The outer ring of a tapered roller bearing sits pressed into a car's axle housing, and 18 tapered rollers run round inside it. Heights are measured from its back face, which rests on the housing's shoulder.

- Housing seat: 64.292 mm diameter. Shoulder fillet R1.6, shoulder open inside 50 mm diameter.
- Width: 16.67 mm (standard).
- Rollers: they touch the ring along a cone of 22° half angle that widens toward the front. Its apex is on the axis, 56.92 mm behind the back face. The contact lines run from 1.3 to 15.5 mm height.
- The rollers, with the inner ring, must lift straight out of the front.
- Load: 110 kN of thrust toward the shoulder, which is 16.3 kN from each roller, square to the contact cone.
- Runs in gear oil at up to 110 °C.
- 200,000 a year.

Rolling contact at 16.3 kN a roller calls for hard steel, so the ring is 100Cr6 at 61 HRC. It is forged, turned from both ends, hardened, ground and oiled.

The inside is one plain cone with no rib, because the rollers must lift out of the front. The given cone leaves 9.2 mm of wall at the back and 2.4 mm at the front, where the housing supports it.

Chamfers of 0.4 mm end the raceway at heights of about 0.4 and 16.3 mm, so the whole contact line stays on ground steel. At the thin end a flat land of 1.4 mm remains between the chamfer and the outer corner. A knife edge there would chip and could crack in the quench.

The back corner is R1.7 and clears the housing's R1.6 fillet, so the face seats fully on the shoulder. The front corner is a smaller arc, 0.6 mm wide and 1.2 mm high, which saves the land.

CAD program (FreeCAD, mm):

```python
"""Cup."""

from math import atan2, cos, degrees, hypot, radians, sin, sqrt, tan
import FreeCAD as App
import Part
from FreeCAD import Vector

OUTSIDE = 64.292  # housing seat, ABMA 19.2 inch series
ROLLER_D = 7.5
PITCH_D, ROLLER_TOP = 51.8, 17.2  # the circle through the middles of the large ends, and its height
CUP_ANGLE = 22  # contact angle
TAPER = degrees(atan2(sin(radians(CUP_ANGLE)), PITCH_D / ROLLER_D + cos(radians(CUP_ANGLE))))  # half angle of a roller
AXIS_ANGLE = CUP_ANGLE - TAPER
LARGE_END = ROLLER_D / 2 / sin(radians(TAPER))  # from the apex
APEX_Z = ROLLER_TOP - LARGE_END * cos(radians(AXIS_ANGLE))
CUP_W = 16.67  # 21/32 in
CUP_FRONT_CORNER = (0.6, 1.2, 1.6)
CUP_BACK_CORNER = (1.7, 1.7, 1.7)  # clears a housing fillet of R1.6
CUP_CHAMFER = 0.4


def at_height(angle, z):
    """Radius and height of the point at height z on the cone of that half angle, whose apex is on the axis at APEX_Z."""
    return (z - APEX_Z) * tan(radians(angle)), z


def corner_arc(start, end, radius):
    """Arc of that radius in the XZ plane, bulging to the left on the way from start to end."""
    dx, dz = end.x - start.x, end.z - start.z
    chord = hypot(dx, dz)
    sagitta = radius - sqrt(max(radius**2 - (chord / 2) ** 2, 0))
    middle = (start + end) * 0.5 + Vector(-dz, 0, dx) * (sagitta / chord)
    return Part.Arc(start, middle, end).toShape()


r = OUTSIDE / 2
throat, mouth = at_height(CUP_ANGLE, 0), at_height(CUP_ANGLE, CUP_W)
front_wide, front_high, front_radius = CUP_FRONT_CORNER
back_wide, back_high, back_radius = CUP_BACK_CORNER

# the chamfers are measured along the faces and along the raceway
along_r = CUP_CHAMFER * sin(radians(CUP_ANGLE))
along_z = CUP_CHAMFER * cos(radians(CUP_ANGLE))

points = [
    Vector(r - front_wide, 0, CUP_W),
    Vector(r, 0, CUP_W - front_high),
    Vector(r, 0, back_high),
    Vector(r - back_wide, 0, 0),
    Vector(throat[0] + CUP_CHAMFER, 0, 0),
    Vector(throat[0] + along_r, 0, along_z),
    Vector(mouth[0] - along_r, 0, CUP_W - along_z),
    Vector(mouth[0] + CUP_CHAMFER, 0, CUP_W),
]
edges = [
    corner_arc(points[0], points[1], front_radius),
    Part.LineSegment(points[1], points[2]).toShape(),
    corner_arc(points[2], points[3], back_radius),
]
for start, end in zip(points[3:], points[4:] + points[:1]):
    edges.append(Part.LineSegment(start, end).toShape())

profile = Part.Face(Part.Wire(edges))
result = profile.revolve(Vector(0, 0, 0), Vector(0, 0, 1), 360)
Part.show(result)
```
